An encoder has to sit centred behind a motor's holding brake, driven through a small coupling. This part joins the two. Datum: the brake's rear face, on the axis.

- Brake: 76 mm diameter, 36 mm long, with a centring recess 48 mm across and 1 mm deep. Three M4 x 50 screws on a 33 mm radius, at 30°, 150° and 270°, hold brake and mount together. They enter threads 9 mm deep in the plate ahead of the brake.
- Encoder: pilot 23.95 mm, 2 mm long; flange 58 mm across and 3 mm thick, with three M3 x 8 screws on a 25.5 mm radius, at 90°, 210° and 330°.
- Coupling: 19 mm diameter, turning, reaching 3.5 mm behind the datum.

The load is only the encoder's 0.1 kg, with robot shocks. Warm, dry space; 1,200 a year.

What counts here is that both centrings share one axis. I turn the plate from 6061-T6 and drill the two hole circles.

In front, a 47.95 mm pilot enters the brake's recess. It is 0.8 mm high in a 1 mm recess, so the flat faces meet first. The 24 mm bore takes the encoder's pilot from behind and leaves 2.5 mm all round the coupling, which can therefore end inside the plate and save length.

The plate is 6 mm thick, and the screws set that. An M4 x 50 passes 6 mm of plate and 36 mm of brake, and has 8 mm left for a 9 mm thread. An M3 x 8 through the encoder's flange gets 5 mm of thread in the plate.

The outside is 76 mm, flush with the brake, which gives the M4 heads a full seat outside the encoder's flange.

The part in FreeCAD (millimetres):

```python
"""Encoder mount."""

import math
import FreeCAD as App
import Part
from FreeCAD import Vector


def ring(radius, angles):
    return [(radius * math.cos(math.radians(a)), radius * math.sin(math.radians(a))) for a in angles]


EDGE = 0.5  # edge break and lead-in
CLEAR = {3: 3.4, 4: 4.5, 5: 5.5, 6: 6.6, 8: 9}
PLAY = 0.05  # taken off every spigot
BRAKE_D = 76
BRAKE_HOLES = ring(66 / 2, (30, 150, 270))
BRAKE_SCREW = 4
BRAKE_RECESS_D = 48
BRAKE_RECESS = 1
MOUNT_T = 6
MOUNT_BORE = 24
ENCODER_HOLES, ENCODER_SCREW = ring(25.5, (90, 210, 330)), 3


def half_section(*points):
    """Half the section of a turned piece, from (diameter, z) corners."""
    corners = [Vector(d / 2, 0, z) for d, z in points]
    return Part.Face(Part.makePolygon(corners + corners[:1]))


def bore(d, z0, z1):
    """A bore from z0 to z1 with a lead-in at z0."""
    way = 1 if z1 > z0 else -1
    return half_section((0, z0), (d + 2 * EDGE, z0), (d, z0 + way * EDGE), (d, z1), (0, z1))


pilot, pilot_l = BRAKE_RECESS_D - PLAY, BRAKE_RECESS - 0.2
plate = half_section((0, -MOUNT_T), (BRAKE_D - 2 * EDGE, -MOUNT_T), (BRAKE_D, EDGE - MOUNT_T), (BRAKE_D, 0), (pilot, 0),
                     (pilot, pilot_l - 0.3), (pilot - 0.6, pilot_l), (0, pilot_l)).revolve(Vector(0, 0, 0), Vector(0, 0, 1), 360)
plate = plate.cut(bore(MOUNT_BORE, -MOUNT_T, pilot_l).revolve(Vector(0, 0, 0), Vector(0, 0, 1), 360))
for x, y in BRAKE_HOLES:
    plate = plate.cut(Part.makeCylinder(CLEAR[BRAKE_SCREW] / 2, MOUNT_T, Vector(x, y, -MOUNT_T)))
for x, y in ENCODER_HOLES:
    plate = plate.cut(Part.makeCylinder(ENCODER_SCREW / 2, MOUNT_T + pilot_l, Vector(x, y, -MOUNT_T)))

result = plate
Part.show(result)
```
